This is the turning elbow of a remote water monitor, rated for 16 bar, with a 56 mm waterway. The datum is the vertical pan axis at the underside of the pan bearing (80 mm bore, 10 mm high). Above the bearing, a 65 × 3 mm O-ring seals in a 70 mm bore between 19.3 and 29 mm up. The outlet takes an M72 × 2 spigot, 20 mm long; its mouth is 132.5 mm ahead and 37.7 mm down, rising 15°. An M8 dog screw from the right, 11 mm behind the mouth, locks that spigot with its shoulder 0.2 mm open. Below, 127 mm down, a drive turns the elbow with up to 54 N m through a 16 mm spigot and two 8 mm dowels at 16.5 mm radius. Three M5 screws on the same circle hold the drive's flange. Two M5 cable clips screw in 98 mm down, one on the left and one on the right. The tilt drive's two M8 screws meet a face 80 mm to the left, 52.7 mm down, 64.5 and 88.5 mm ahead. The jet pushes with 1.4 kN, 205 mm ahead of the axis. Thirty a year.

The waterway turns through 105° inside one body, which a drill cannot follow. A sand casting in A356 with a core makes it, and 30 a year justify only a simple pattern. Bearing seat, thread and mounting faces are machined afterwards.

The pipe is 72 mm outside, so its wall is 8 mm. At 16 bar the hoop stress is only 1.6 × 56 / 16 = 5.6 MPa. The jet adds 1.4 kN × 205 mm = 287 N m, or 12 MPa. Sound casting, not strength, sets the wall.

Water pushes the elbow out of its bearing with 6.2 kN. A clip in a groove above the bearing takes that, and the 6 mm land beyond it sees about 4 MPa in shear.

A 48 mm foot runs down the pan axis to the drive. At 54 N m each dowel carries 1.6 kN. A side boss carries the tilt drive. Both bosses taper toward their ends. The outlet's collar grows to 86 mm to hold the thread.

CAD program (CadQuery, mm):

```python
"""Pan elbow."""

import math
import cadquery as cq

SIDES = (1, -1)  # right, left
PITCH = {3: 0.5, 4: 0.7, 5: 0.8, 6: 1, 8: 1.25, 10: 1.5, 12: 1.75, 16: 2, 20: 2.5}


def polar(radius, angle, centre=(0, 0)):
    return centre[0] + radius * math.cos(math.radians(angle)), centre[1] + radius * math.sin(math.radians(angle))


PLATFORM_Z = 938
WATER_D = 56
PIPE_D = 72
COLLAR_OD = 86
JOINT_D = 72
JOINT_L = 20
DOG_AT = 11
JOINT_GAP = 0.2
PAN_Z = 1130
PAN_BEND = 50
PAN_DROP = 8
NECK_RISE = 15
PAN_LEG = 72
DOWEL_SEAT = 7.97
FOOT_D = 48
MOUNT_D = 44
EAR_X = 73
STUB_R = 16.5
STUB_STEP = 95
STUB_FLANGE = 6
TRUNNION_D = 16
TRUNNION_L = 26
STUB_HOLES = [polar(STUB_R, k * STUB_STEP) for k in (-1, 0, 1)]
STUB_DOWELS, STUB_DOWEL_L = [polar(STUB_R, s * STUB_STEP / 2) for s in SIDES], 16  # these carry the pan drive's torque, in holes reamed through its flange and the elbow together
CLIP_X = FOOT_D / 2 + 0.4
CLIP_Z = -98
LID_Z = 7
CASE_Z = (17, 65)
MOUNT_BOLTS = (-12, 12)


def across(side, x, y, z):
    """A plane whose normal points outboard on that side."""
    return cq.Plane((side * x, y, z), (0, 1, 0), (side, 0, 0))


PAN_END = cq.Plane((0, *polar(PAN_BEND, NECK_RISE - 90, (PAN_BEND, -PAN_DROP))), (1, 0, 0), (0, *polar(1, NECK_RISE)))
MOUNT_BOSS = PAN_END.toWorldCoords((0, 0, 14)).toTuple()[1:]
PAN_FOOT = PLATFORM_Z + CASE_Z[1] - PAN_Z


def turned(rows, frame=cq.Plane.XY()):
    """A round piece about the frame's normal, from (diameter, z); a third number chamfers that corner."""
    corners = [cq.Vector(r[0] / 2, r[1]) for r in rows]
    points = []
    for k, row in enumerate(rows):
        near = [corners[k - 1], corners[(k + 1) % len(rows)]]
        points += [corners[k] + (p - corners[k]).normalized() * row[2] for p in near] if len(row) == 3 else [corners[k]]
    piece = cq.Workplane("XZ").polyline([(p.x, p.y) for p in points]).close().revolve(360, (0, 0, 0), (0, 1, 0))
    return cq.Workplane(obj=piece.val().moved(cq.Location(frame)))


def bores(plane, places, diameter, depth):
    """Cutters for blind holes, against the normal of the plane."""
    return cq.Workplane(plane).pushPoints(places).circle(diameter / 2).extrude(-depth)


def tapped(plane, places, diameter, depth):
    """Cutters for blind tapped holes, drilled three pitches deeper."""
    drilled = bores(plane, places, diameter - PITCH[diameter], depth + 3 * PITCH[diameter])
    return bores(plane, places, diameter, depth).union(drilled)


def elbow_pipe(diameter, leg):
    """A round body along the elbow: from the pan axis round the bend to the frame end, and on along its leg."""
    bend = (
        cq.Workplane("XY", origin=(0, 0, -PAN_DROP))
        .circle(diameter / 2)
        .revolve(90 + NECK_RISE, (0, PAN_BEND, 0), (1, PAN_BEND, 0))
    )
    return bend.union(cq.Workplane(PAN_END).circle(diameter / 2).extrude(leg))


COLLAR = [(0, PAN_LEG - 38), (PIPE_D - 2, PAN_LEG - 38), (COLLAR_OD, PAN_LEG - 28), (COLLAR_OD, PAN_LEG), (0, PAN_LEG)]

# an M72 x 2 socket, from its mouth to the seat of its seal
RELIEF, SEAT = PAN_LEG - (JOINT_L - 3), PAN_LEG - (JOINT_L + 2)
SOCKET = [
    (0, PAN_LEG + 1),
    (COLLAR_OD + 2, PAN_LEG + 1),
    (COLLAR_OD + 2, PAN_LEG - JOINT_GAP),
    (JOINT_D, PAN_LEG - JOINT_GAP, 0.5),
    (JOINT_D, RELIEF),
    (JOINT_D + 1, RELIEF),
    (JOINT_D + 1, SEAT),
    (0, SEAT),
]

SPIGOT = [(86, 0), (80, 0), (80, 10), (76.5, 10), (76.5, 12.6), (80, 12.6), (80, 18.6, 0.5), (69.9, 18.6), (69.9, 21.5), (65, 21.5), (65, 25.5), (69.9, 25.5), (69.9, 28.5, 1)]
SPIGOT_ROOT, MOUNT_X = [(PIPE_D, -PAN_DROP), (SPIGOT[0][0], -5)], EAR_X + LID_Z


def pan_bosses():
    """The foot that the pan drive turns, and the boss that carries the tilt drive."""
    pan = turned(
        [(0, PAN_FOOT), (FOOT_D, PAN_FOOT), (FOOT_D + 2, -30), (0, -30)],
        cq.Plane((0, 0, 0), (0, 1, 0), (0, 0, 1)),
    )
    tilt = turned(
        [(0, 0), (MOUNT_D + 4, 0), (MOUNT_D, MOUNT_X), (0, MOUNT_X)],
        cq.Plane((0, *MOUNT_BOSS), (0, 0, 1), (-1, 0, 0)),
    )
    return pan.union(tilt)


foot = cq.Plane((0, 0, PAN_FOOT), (0, -1, 0), (0, 0, -1))
mount = across(-1, MOUNT_X, *MOUNT_BOSS)
dog = cq.Plane(PAN_END.toWorldCoords((COLLAR_OD / 2 + 1, 0, PAN_LEG - DOG_AT)), (0, 1, 0), (1, 0, 0))

elbow = (
    elbow_pipe(PIPE_D, PAN_LEG - 28)
    .union(pan_bosses())
    .union(turned(COLLAR, PAN_END))
    .union(turned([(0, -PAN_DROP), *SPIGOT_ROOT, *SPIGOT, (0, SPIGOT[-1][1])]))
    .cut(elbow_pipe(WATER_D, PAN_LEG))
    .cut(turned(SOCKET, PAN_END))
    .cut(bores(cq.Plane((0, 0, 30)), [(0, 0)], WATER_D, 30 + PAN_DROP))
    .cut(bores(foot, [(0, 0)], TRUNNION_D, TRUNNION_L + 1))
    .cut(tapped(foot, STUB_HOLES, 5, 12))
    .cut(bores(foot, STUB_DOWELS, DOWEL_SEAT, STUB_DOWEL_L - STUB_FLANGE + 3))
)
for s in SIDES:
    elbow = elbow.cut(tapped(across(s, CLIP_X, 0, CLIP_Z), [(0, 0)], 5, 10))
elbow = elbow.cut(tapped(mount, [(y, 0) for y in MOUNT_BOLTS], 8, 18))
elbow = elbow.cut(bores(dog, [(0, 0)], 8, 10))

result = elbow
```
